Please design the upper half of a levelling foot for a balancing machine's bed. We need 480 a year, four per machine.

Take the bed's flat sole as datum. It has an M16 thread on the foot's axis, and an M16 x 40 stud reaches 20 mm down from the sole. From below comes the foot's base with a male M48 x 2 thread, which at the middle setting runs from 53 to 26 mm below the sole. The top of the base, 144 mm across, then lies 58 mm below. We want to lower the bed by up to 3 mm from there.

The machine weighs 750 kg with a rotor. On an uneven floor two feet may carry it all, so allow 3.7 kN. The setting must not creep under vibration, and must be secured from the side, as nothing else is accessible. Stay within 160 mm diameter. The shop is dry and dusty.

The part is a thick, round compression piece needed in hundreds, so I cast it in iron in green sand, then turn and thread it.

- Height is 55 mm, which leaves the 3 mm of lowering above the base.
- The M48 x 2 thread is 29 long and engages over 27. At 3.7 kN its shear is about 1 MPa. The bore runs on to 34, so the base's thread never bottoms.
- Above it, 21 mm of iron takes the M16 stud's 20 mm.
- A ring-shaped hollow, 36 deep, separates hub from skirt. It saves about 1.7 kg and leaves walls of 12 to 15 mm. Its sides taper 2 mm for the pattern.
- The 146 mm outside covers the base.
- An M8 lock screw runs in the hub and presses on the levelling thread. A 9 mm hole through the skirt lets screw and key pass.

Paint protects the outside.

The part in FreeCAD (millimetres):

```python
"""Foot cap. z runs up from its lower rim; the bed's sole lies on its top, at z = 55."""

import math
import FreeCAD as App
import Part
from FreeCAD import Vector

RIGHT = Vector(1, 0, 0)
LEFT = Vector(-1, 0, 0)
UP = Vector(0, 0, 1)
FOOT_D = 146
FOOT_CAP_H = 55
FOOT_THREAD = 48
FOOT_RELIEF = 5
FOOT_BORE = 34
FOOT_HUB = 37
FOOT_SKIRT = 61
FOOT_LOCK_Z = 12


def mid(ends):
    return (ends[0] + ends[1]) / 2


def outline(points):
    """A face in XZ through the points; a third number is that corner's radius."""
    corners = [Vector(p[0], 0, p[1]) for p in points]
    bends = []
    for i, corner in enumerate(corners):
        if len(points[i]) < 3:
            bends.append([corner])
            continue
        radius = points[i][2]
        back = (corners[i - 1] - corner).normalize()
        ahead = (corners[(i + 1) % len(corners)] - corner).normalize()
        half = back.getAngle(ahead) / 2
        inward = (back + ahead).normalize()
        length = radius / math.tan(half)
        middle = corner + inward * (radius / math.sin(half) - radius)
        bends.append([corner + back * length, middle, corner + ahead * length])
    edges = []
    for i, bend in enumerate(bends):
        if len(bend) == 3:
            edges.append(Part.Arc(*bend).toShape())
        edges.append(Part.LineSegment(bend[-1], bends[(i + 1) % len(bends)][0]).toShape())
    return Part.Face(Part.Wire(edges))


def turned(points):
    """Revolves (radius, z) points about z."""
    return outline(points).revolve(Vector(0, 0, 0), UP, 360)


def foot_cap_hollow():
    """Cast between the hub and the skirt"""
    return [(FOOT_HUB, 0), (FOOT_SKIRT, 0), (FOOT_SKIRT - 2, 36, 8), (FOOT_HUB + 2, 36, 8)]


r, bore, relief = FOOT_D / 2, FOOT_THREAD / 2, FOOT_BORE - FOOT_RELIEF
cap = turned([(bore, 0), (r, 0, 3), (r, FOOT_CAP_H, 6), (8, FOOT_CAP_H), (8, FOOT_BORE), (bore + 0.5, FOOT_BORE), (bore + 0.5, relief), (bore, relief)])  # M16 for the stud
cap = cap.cut(turned(foot_cap_hollow()))
cap = cap.cut(Part.makeCylinder(8 / 2, r, Vector(0, 0, FOOT_LOCK_Z), LEFT))
cap = cap.cut(Part.makeCylinder(9 / 2, r - mid((FOOT_HUB, FOOT_SKIRT)), Vector(-r, 0, FOOT_LOCK_Z), RIGHT))  # the lock screw passes the skirt and runs in the hub

result = cap.removeSplitter()
Part.show(result)
```
